This piece joins a prosthetic foot to the alignment pyramid at the ankle. Ten are needed a year, for dry indoor use.

Datum: the underside, on the ankle's vertical axis.

- Below: an aluminium block, 30 mm wide and 56 mm long, on a carbon keel. Two M6 bolts come up through it, 21 mm ahead of and behind the axis, and reach 6.4 mm above the datum.
- Above: a pyramid with a round base of 34 mm, whose underside lies 10 mm above the datum. Its central M6 screw reaches 9.5 mm below that underside and pulls with 14 kN. Two 4 mm dowels, 9.5 mm to either side, reach 7.2 mm below it.
- Load: 900 N upward on the toe, 118 mm ahead of the axis.
- Room: an oval 70 mm long and 56 mm wide, the top of the foot's cover.

The toe load makes 106 N m, which the two bolts and the pyramid's seat must pass on. I mill the plate from stainless 303, which cuts freely and needs no coating.

The plate is 7 mm thick, so each foot bolt has 6.4 mm of thread. A 35 mm boss rises to 10 mm and supports the pyramid's whole base. It ends 0.5 mm short of the bolt holes.

Tipping about the block's front edge, the rear bolt pulls with about 1.6 kN. Over the 3.5 mm from the bolt to the boss this bends the plate very little.

The outline is 56 mm long, 40 mm wide in the middle and tapered to both ends, with R4 corners, so it stays inside the oval. The pyramid's M6 thread runs right through. Its dowel holes are reamed to 3.99 mm for a light press. All holes are made from the top, then the plate is turned over and faced.

CAD program (CadQuery, mm):

```python
"""Foot plate."""

import cadquery as cq

ANKLE_Z = 78.5
PYRAMID_TAP = 11.5
DOWEL, DOWEL_X, DOWEL_OUT = (4, 10), 9.5, 2.8  # two dowels set its flanks square and take the twist
DOWEL_DRILL = (0.2, 0.6)
FOOT_BOLT_Y = 21
FOOT_PLATE_Z, FOOT_PLATE_T, FOOT_BOSS_D = 68.5, 7, 35
FOOT_PLATE = [(-28, 11), (-5, 20), (5, 20), (28, 10)]  # y, half width
LIGHT_PRESS = 0.01


def dowel_drill(d):
    return round(d - DOWEL_DRILL[0], 1)


def reamed(body, points, d, depth):
    """A blind dowel hole, with the drilled hole under it."""
    return (
        body.pushPoints(points).hole(d, depth)
        .pushPoints(points).hole(dowel_drill(d), depth + DOWEL_DRILL[1])
    )


def pyramid_seat(body):
    """The thread and the two dowel holes under a pyramid."""
    body = body.faces(">Z").workplane(origin=(0, 0, 0)).hole(6, PYRAMID_TAP)
    return reamed(body, [(-DOWEL_X, 0), (DOWEL_X, 0)], DOWEL[0] - LIGHT_PRESS, DOWEL[1] - DOWEL_OUT)


outline = [(x, y) for y, x in FOOT_PLATE] + [(-x, y) for y, x in FOOT_PLATE[::-1]]
plate = cq.Workplane("XY").polyline(outline).close().extrude(FOOT_PLATE_T).edges("|Z").fillet(4)
plate = plate.union(cq.Workplane("XY").circle(FOOT_BOSS_D / 2).extrude(ANKLE_Z - FOOT_PLATE_Z))
plate = pyramid_seat(plate)
plate = plate.pushPoints([(0, -FOOT_BOLT_Y), (0, FOOT_BOLT_Y)]).hole(6)

result = plate
```
